The shaft ties a propeller hub to two bearings and has to slide out of them by hand. With the arm's face as z = 0, the bearings have 17 mm bores and fill z = 7 to 17 and 47 to 57. The aluminium hub has a 19 mm bore from z = 61.3 to 69, chamfered 0.5 mm at its front edge, and its front face is at z = 72, where the shaft must lie flush. Four M3 screws on a 24 mm circle fix it there. It must keep clear of M4 bolts on 29.5 mm, at 45 degrees to those screws, and on 39 mm, and take a 12 mm centring pin 6 mm long.

An end plate with three M3 screws on 11 mm pulls the rear end back with 5 kN. Between the plate and the shaft's front end this clamps the hub, a steel collar with a 19.1 mm bore from z = 57 to 61.3, both bearings' inner rings, and a steel spacer with a 17.1 mm bore from z = 17 to 47. The propeller adds 550 N of lift and a 60 N m tilting moment while turning, but its torque goes into the hub. Rain reaches the front. 1,200 a year.

Tilt on a turning shaft is reversed bending, so fatigue decides the shape. Stainless 420 is turned, milled, hardened and tempered, then ground. The 16.99 mm journal is bored 10 mm to save mass; 60 N m over its 424 mm³ section modulus gives 142 MPa before any notch effect. To keep that effect small, journal and hub seat meet in a ground 4 mm radius with no groove.

The 3 mm flange is 23.5 mm across, inside the bolts at 45 degrees. Four lobes, 7.5 mm wide, reach out to 31.3 mm and carry the M3 screws, whose heads lie 0.2 mm under the propeller. The fillet under the flange is only 0.5 mm and is the place to test for fatigue.

The bore is blind, 48 mm deep, so rain can't run through to the rear bearing. The rear end stops at z = 7.5, half a millimetre inside the bearing, so the end plate bears on the inner ring and not on the shaft.

The model, in CadQuery:

```python
"""Shaft."""

from math import hypot, radians, sqrt, tan
import cadquery as cq

HEIGHT = 72
LEAD_IN = 0.5
FLANGE_D = 23.5
FLANGE_T = 3
LOBES, LOBE_W, LOBE_SPAN, LOBE_CORNER, LOBE_ROOT = 4, 7.5, 31.3, 2, 1.6
FLANGE_PCD = 24
SHAFT_BORE, SHAFT_BORE_H, RECESS_D, RECESS_H = 12, 6, 14.4, 1
HOLLOW_D, HOLLOW_Z, DRILL_POINT = 10, 24, 140  # blind, so that no rain reaches the bearings
SHAFT_SEAT_D, SEAT_PLAY, CENTRE_D, CENTRE_H = 19, 0.02, 4.6, 4
BLEND_R, BLEND_Z, FLANGE_FILLET = 4, 57.5, 0.5
PLATE_PCD = 11
PLATE_SCREWS = 3
PLATE_DRAW = 0.5
PLATE_TAP_L, PLATE_DRILL_L = 7, 8.5
BEARING_BORE = 17
REAR_BEARING_Z = 7
JOURNAL_D = BEARING_BORE - 0.01  # g5: the shaft slides in and out of both bearings, whose inner rings are clamped
FLANGE_SCREW = (3, 6, 10, 2)  # DIN 7991
PLATE_SCREW = (3, 6.72, 10, 2)  # ISO 10642, steel 10.9: what they clamp grows more than the shaft as it warms
CLEARANCE = {2.5: 2.7, 3: 3.2}  # ISO 273, fine
PITCH = {2.5: 0.45, 3: 0.5, 4: 0.7, 5: 0.8}
SUNK = 0.05  # countersunk heads lie this far below the face
FLANGE_SUNK = 0.2  # those in the flange lie deeper, clear of the propeller's hub
FLANGE_LAND = 0.2  # a DIN 7991 M3 head is 1.7 high, with a plain rim over its cone
FLANGE_CSK_DROP = FLANGE_LAND + FLANGE_SUNK - SUNK  # a short counterbore leads down to the cone

SHAFT_END = REAR_BEARING_Z + PLATE_DRAW
SHAFT_STEP = (SHAFT_SEAT_D - SEAT_PLAY - JOURNAL_D) / 2
BLEND_TOP = BLEND_Z + sqrt(SHAFT_STEP * (2 * BLEND_R - SHAFT_STEP))
HOLLOW_TIP = HOLLOW_Z - HOLLOW_D / 2 / tan(radians(DRILL_POINT / 2))


def shaft_bore():
    """From the flange's face inward: recess, and the seat of the propeller's centring pin."""
    return [(RECESS_D / 2 + RECESS_H, HEIGHT), (RECESS_D / 2, HEIGHT - RECESS_H), (SHAFT_BORE / 2, HEIGHT - RECESS_H),
            (SHAFT_BORE / 2, HEIGHT - SHAFT_BORE_H)]


journal, seat, under, thread = JOURNAL_D / 2, (SHAFT_SEAT_D - SEAT_PLAY) / 2, HEIGHT - FLANGE_T, PLATE_SCREW[0]

# Flange with rounded lobes
flange_plane = cq.Workplane("XY", origin=(0, 0, under))
lobe_pair = flange_plane.rect(LOBE_SPAN, LOBE_W).extrude(FLANGE_T).edges("|Z").fillet(LOBE_CORNER)
flange = (
    flange_plane.circle(FLANGE_D / 2).extrude(FLANGE_T)
    .union(lobe_pair)
    .union(lobe_pair.rotate((0, 0, 0), (0, 0, 1), 90))
    .edges("|Z")
    .filter(lambda e: abs(hypot(e.Center().x, e.Center().y) - FLANGE_D / 2) < 0.01)
    .fillet(LOBE_ROOT)
)

body = (
    cq.Workplane("XZ")
    .moveTo(seat + FLANGE_FILLET, under)
    .lineTo(0, under)
    .lineTo(0, SHAFT_END + CENTRE_H)
    .lineTo(CENTRE_D / 2, SHAFT_END)
    .lineTo(journal - LEAD_IN, SHAFT_END)
    .lineTo(journal, SHAFT_END + LEAD_IN)
    .lineTo(journal, BLEND_Z)
    .radiusArc((seat, BLEND_TOP), BLEND_R)
    .lineTo(seat, under - FLANGE_FILLET)
    .radiusArc((seat + FLANGE_FILLET, under), FLANGE_FILLET)
    .close()
    .revolve(360, (0, 0, 0), (0, 1, 0))
)

# Stepped blind bore
bore = (
    cq.Workplane("XZ")
    .polyline([(0, HOLLOW_TIP), (0, HEIGHT), *shaft_bore(), (HOLLOW_D / 2, HEIGHT - SHAFT_BORE_H), (HOLLOW_D / 2, HOLLOW_Z)])
    .close()
    .revolve(360, (0, 0, 0), (0, 1, 0))
)
shaft = flange.union(body).cut(bore)

# Countersunk screw holes in the lobes
shaft = (
    shaft.copyWorkplane(cq.Workplane("XY", origin=(0, 0, HEIGHT)))
    .polarArray(FLANGE_PCD / 2, 0, 360, LOBES)
    .circle(FLANGE_SCREW[1] / 2 + SUNK)
    .cutBlind(-FLANGE_CSK_DROP)
    .copyWorkplane(cq.Workplane("XY", origin=(0, 0, HEIGHT - FLANGE_CSK_DROP)))
    .polarArray(FLANGE_PCD / 2, 0, 360, LOBES)
    .cskHole(CLEARANCE[FLANGE_SCREW[0]], FLANGE_SCREW[1] + 2 * SUNK, 90)
)

# Threads for the end plate
end_plane = cq.Workplane("XY", origin=(0, 0, SHAFT_END))
shaft = (
    shaft.copyWorkplane(end_plane)
    .polarArray(PLATE_PCD / 2, 0, 360, PLATE_SCREWS)
    .circle(thread / 2)
    .cutBlind(PLATE_TAP_L)
    .copyWorkplane(end_plane)
    .polarArray(PLATE_PCD / 2, 0, 360, PLATE_SCREWS)
    .circle((thread - PITCH[thread]) / 2)
    .cutBlind(PLATE_DRILL_L)
)

result = shaft
```
